One hand-held gauge must line up three joints of a robot arm by lying edgewise in pairs of slots, all 5.54 mm wide, their closed ends round. At the base joint the slots' closed ends are 157 mm apart, with an 85 mm gap between the two castings. At the wrist's bend the closed ends are 48 apart and the slots up to 16.5 deep. At the hand the tool comes off first. Measured from the wrist's front face, one slot runs 27 back and the other, open at both ends, lies 35 to 68 ahead; between them, from 0 to 16 ahead, a ring stands 5 proud of the slot floors. The gauge is stored on the base by two M6 screws 90 apart. It is used by hand, indoors; make 300 a year.

The slots settle the outline. With their round ends they leave about 151 mm of flat length at the base and 42 at the wrist, so a plate of 150 x 40 mm serves both.

At the hand the long edge has to cross the ring. A notch 7 deep and 44 long clears its 5 mm, and starts 20 mm from the end, so a 20 mm tongue still sits in the wrist's slot.

Thickness does the measuring. Both faces are ground to 5.5 mm, which leaves 0.04 in each slot; rolled plate varies by more than that. The outline only has to fit loosely, so it is laser-cut.

Mild steel is enough for a gauge used a few times in the arm's life, and blackening, kept oiled, keeps rust off without adding thickness. Two 6.6 mm holes take the storage screws.

The model, in build123d:

```python
"""Zeroing plate."""

import math
from collections import namedtuple
from build123d import *

Thread = namedtuple("Thread", "pitch core clear head key")
METRIC = {3: Thread(0.5, 2.5, 3.4, 5.5, 2.5), 4: Thread(0.7, 3.3, 4.5, 7, 3), 5: Thread(0.8, 4.2, 5.5, 8.5, 4), 6: Thread(1, 5, 6.6, 10, 5),
          8: Thread(1.25, 6.8, 9, 13, 6), 10: Thread(1.5, 8.5, 11, 16, 8), 12: Thread(1.75, 10.2, 13.5, 18, 10),
          14: Thread(2, 12, 15.5, 21, 12), 16: Thread(2, 14, 17.5, 24, 14)}


def facing(way, x=0.0, y=0.0, z=0.0):
    """The plane through a point that looks along an axis. Its own x is the piece's x (y, if it looks along x)."""
    normal = [(1 if way[0] == "+" else -1) * (way[1] == axis) for axis in "XYZ"]
    return Plane((x, y, z), x_dir=(0, 1, 0) if way[1] == "X" else (1, 0, 0), z_dir=normal)


ZERO_PLATE = (40, 150, 5.5)
ZERO_HOLES = [(0, -45), (0, 45)]
ZERO_NOTCH, ZERO_NOTCH_AT = (7, 44), 42  # clears the ring at the hand


def outline(circles, inset=0.0):
    """The face inside a band laid anticlockwise round circles (x, y, radius); a negative radius is a hollow bend."""
    circles = [(Vector(x, y), r - inset) for x, y, r in circles]
    runs = []
    for (a, ra), (b, rb) in zip(circles, circles[1:] + circles[:1]):
        out = (b - a).normalized().rotate(Axis.Z, -math.degrees(math.acos((ra - rb) / (b - a).length)))
        runs.append((a + out * ra, b + out * rb, out))
    edges = []
    for (_, start, out), (end, on, _) in zip(runs[-1:] + runs[:-1], runs):
        edges += [Edge.make_tangent_arc(start, out.rotate(Axis.Z, 90), end), Edge.make_line(end, on)]
    return Face(Wire(edges))


def oblong(width, height, radius, x=0.0, y=0.0):
    return [(x + i * (width / 2 - radius), y + j * (height / 2 - radius), radius) for i, j in ((1, -1), (1, 1), (-1, 1), (-1, -1))]


def rod(plane, d, low, high):
    return Solid.make_cylinder(d / 2, high - low, plane.offset(low))


def pierced(plane, points, d, depth=20.0):
    """Laser-cut round holes, down from the plane."""
    add([rod(plane.shift_origin(plane.from_local_coords(p)), d, -depth, 0) for p in points], mode=Mode.SUBTRACT)


def plate(circles, t):
    """Starts a flat piece on z = 0, and gives its upper face."""
    extrude(outline(circles), t, dir=(0, 0, 1))
    return facing("+Z", z=t)


with BuildPart() as piece:
    top = plate(oblong(*ZERO_PLATE[:2], 2), ZERO_PLATE[2])
    pierced(top, ZERO_HOLES, METRIC[6].clear)
    notch = oblong(2 * ZERO_NOTCH[0], ZERO_NOTCH[1], 3, ZERO_PLATE[0] / 2, ZERO_NOTCH_AT - ZERO_PLATE[1] / 2)
    extrude(outline(notch), ZERO_PLATE[2], dir=(0, 0, 1), mode=Mode.SUBTRACT)

result = piece.part
```
